In a wire feeder, a pressure arm swings on a pin to press the welding wire onto the feed roll. Design that pin.

- Support on one side only: an aluminium plate 10 mm thick, with an 8 mm hole right through, chamfered to 9 mm at its mouth on the arm's side.
- Arm: laminate, 17 mm thick, with a reamed bore of 10.03 mm, 1 mm from the plate. It needs about 1 mm of side play.
- The arm swings 160° by hand each time new wire is threaded, and must not come off.
- The pin goes in last, through the arm, from the side away from the plate.
- Load: up to 200 N across the pin. The wire pushes on a roll beside the arm, 44 mm along the arm from the pin and 24 mm from the plate's face; a spring presses the arm back 119 mm along from the pin, on the same side, and 11 mm from that face.
- Dry, dusty with metal from the wire; no maintenance.
- 400 a year.

The pin can only be reached from one side and has to hold the arm by itself, so it is stepped, headed and pressed home in one stroke.

The shank is 8.04 mm, 0.04 mm tight in the plate's hole, and as long as the plate is thick. Above it the pin grows to 9.98 mm, and that shoulder meets the plate. Between its own chamfer and the hole's it lands on a ring only 0.19 mm wide, which would sink in under the force of the press. So the press is set to stop by its travel, with the head's top 21 mm above the plate. The running length of 18.2 mm therefore sets the arm's side play at 1.2 mm. A 14 mm head keeps the arm on. In the bore there is 0.05 mm of play.

The wire pushes beside the arm, and so also twists the arm on the pin. At 200 N on the pin the spring presses with 200 × 44 / (119 − 44) = 117 N, and the wire with 317 N. At the plate's face they bend the shank by (317 × 24 − 117 × 11) / (π × 8³ / 32) = 126 MPa. C45 bar yields at 340 MPa or more, and carries that. It is turned in one piece and blackened.

CAD program (CadQuery, mm):

```python
"""Pivot pin, along z. The plate lies from z = 18 to 28, the arm from z = 29 to 46."""

import cadquery as cq

LEAD = 0.5
PRESS = 0.04
DRIVE_Y = (18, 28)
LEVER_Y = (29, 46)
PIN = 10
PIN_SHANK = 8
PIN_HEAD = 14

shank_r = (PIN_SHANK + PRESS) / 2
pin_r = (PIN - 0.02) / 2
head_r = PIN_HEAD / 2
head_z = LEVER_Y[1] + 0.2
top_z = LEVER_Y[1] + 3

pin = (
    cq.Workplane("XZ")
    .polyline([
        (0, DRIVE_Y[0]),
        (shank_r - LEAD, DRIVE_Y[0]),
        (shank_r, DRIVE_Y[0] + LEAD),
        (shank_r, DRIVE_Y[1]),
        (pin_r - 0.3, DRIVE_Y[1]),
        (pin_r, DRIVE_Y[1] + 0.3),
        (pin_r, head_z),
        (head_r, head_z),
        (head_r, top_z - LEAD),
        (head_r - LEAD, top_z),
        (0, top_z),
    ])
    .close()
    .revolve(360, (0, 0, 0), (0, 1, 0))
)

result = pin
```
